Two hand screws lock the tilt of a test-tube rack on a laboratory shaker. They are loosened and tightened several times a day, often with gloves on.

- Each screw turns in an M5 stainless nut fixed to the rack.
- Counted from the screw's shoulder, it passes a wave washer (0.5 mm), a plain washer (1 mm), a fixed lug (1.5 mm) and a friction washer (1.2 mm). Then comes the rack's 1.5 mm end sheet, with the nut's body 2 mm high behind it.
- The washers under the shoulder are 10 mm across.
- The rack tilts on the two screws: each is its pivot in a 5.3 mm hole in the lug.
- Fingers should reach a clamping force of at least 250 N, with about 0.5 N m.
- Behind the nut there is 10 mm of free room.
- Washed, wiped with ethanol and steamed at 121 °C.
- Two per machine: 2,000 a year.

A stainless screw in a stainless nut tends to seize when it is turned daily. Brass does not, and C360 turns fast from bar. Nickel plating protects it in washing and steam.

From shoulder to the far side of the nut is 0.5 + 1 + 1.5 + 1.2 + 1.5 + 2 = 7.7 mm. A 10 mm shank passes right through with 2.3 mm to spare, so all of the nut's thread is used. Its tip has a 0.6 mm chamfer to find the nut.

The head is 20 mm across and 4.5 mm thick. At 0.5 N m the fingers hold 50 N at its rim, and the thread gives about 0.5 / (0.2 × 0.005) = 500 N, twice what is asked. A neck 10 mm across, as wide as the washers, and 2.5 mm long keeps the fingers off the lug. The head's edges are chamfered 0.5 mm.

The part in FreeCAD (millimetres):

```python
"""Knob."""

import FreeCAD as App
import Part
from FreeCAD import Vector

KNOB_D, KNOB_H, KNOB_NECK_D, KNOB_NECK, KNOB_SHANK = 20, 4.5, 10, 2.5, 10

head = Part.makeCylinder(KNOB_D / 2, KNOB_H, Vector(0, 0, KNOB_NECK))  # the knurl on the rim is not drawn
head = head.makeChamfer(0.5, [e for e in head.Edges if isinstance(e.Curve, Part.Circle)])

neck = Part.makeCylinder(KNOB_NECK_D / 2, KNOB_NECK)

shank = Part.makeCylinder(2.5, KNOB_SHANK, Vector(0, 0, -KNOB_SHANK))  # M5 with a plain pivot
shank = shank.makeChamfer(0.6, [e for e in shank.Edges if e.CenterOfMass.z < -KNOB_SHANK + 0.01])

result = head.multiFuse([neck, shank]).removeSplitter()
Part.show(result)
```
